A plastic dial must grip a steel spindle firmly, yet turn on it when a service bench recalibrates the pipette. The hub sits inside the dial and makes that grip.

From the hub's lower face:
- the spindle ends in a 60 degree cone, 4.94 mm across at the start and 3.6 mm at its end, which stands 1.2 mm up;
- an M2.5 screw enters the spindle from above; its 4.7 mm head bears 2.8 mm up;
- the dial is moulded round the hub and leaves it 8 mm of diameter.

The grip must hold 0.15 N·m without slipping, and the dial must not work loose on the hub under that torque or under 30 N of thumb along the axis. Loosening the screw must free it at once. Dry, indoors, never steamed. Quantity: 20,000 a year.

If the screw clamped plastic, creep would slacken it and the calibration would drift. So the clamp is metal throughout. Brass C360 turns fast, takes a knurl and does not gall on the steel spindle.

The lower side has a 60 degree seat that opens to 5 mm and meets the spindle's cone. With friction of 0.15 and a mean radius of 2.13 mm, 150 N mm needs 150 × 0.5 / (0.15 × 2.13) = 235 N from the screw, which is light work for M2.5. The cone is steep enough to let go when the screw is loosened. A 2.7 mm hole clears the screw.

Outside, the hub is 7 mm across and knurled against turning in the plastic. A groove 0.9 mm wide, with a 6.2 mm root, fills with plastic and takes the thumb's 30 N at about 1.5 MPa in shear. Knurl, groove and cone come from one chucking.

The part in OpenSCAD (millimetres):

```openscad
// Dial hub. Knurled, and moulded into the dial. The screw draws it onto the spindle's cone, metal to metal; loosened, it turns there to calibrate.

$fn = 96;
eps = 0.01;

SPOT = tan(30);
TIP_SEAT = 7;
TIP_L = 50;
CONE_Z = TIP_L - TIP_SEAT;  // the lower end of the pipette, where a cone carries the disposable tip; the pipette's heights count from here
ROD_TOP = CONE_Z + 171.5;
STEM_TOP = 63.7;
STEM_END_D = 3.6;
CLAMP_D = 2.5;
COUNTER_Z = CONE_Z + 222.6;
DIGIT_PITCH = 3.7;
DIAL_Z = COUNTER_Z + 2 * DIGIT_PITCH;
CROWN_Z = 4;
CROWN_T = 1.6;
DIAL_T = 1.2;
// the dial's brass hub; its groove's foot, width and root
INSERT_D = 7;
INSERT_L = CROWN_T + DIAL_T;
INSERT_GROOVE = [1, 0.9, 6.2];
HUB_MOUTH_D = STEM_END_D + 2 * SPOT * (ROD_TOP + STEM_TOP - DIAL_Z - CROWN_Z);

// The ring that a groove from z up takes away.
module groove(z, width, root) {
    rotate_extrude()
        translate([root / 2, z])
            square([10 - root / 2, width]);
}

// The screw's hole, with a 60 degree cone that opens at the foot.
module bore(r, mouth_r, l) {
    rotate_extrude()
        polygon([
            [0, -eps],
            [mouth_r + eps * SPOT, -eps],
            [r, (mouth_r - r) / SPOT],
            [r, l + eps],
            [0, l + eps]
        ]);
}

difference() {
    cylinder(d = INSERT_D, h = INSERT_L);
    groove(INSERT_GROOVE[0], INSERT_GROOVE[1], INSERT_GROOVE[2]);
    bore(CLAMP_D / 2 + 0.1, HUB_MOUTH_D / 2, INSERT_L);
}
```
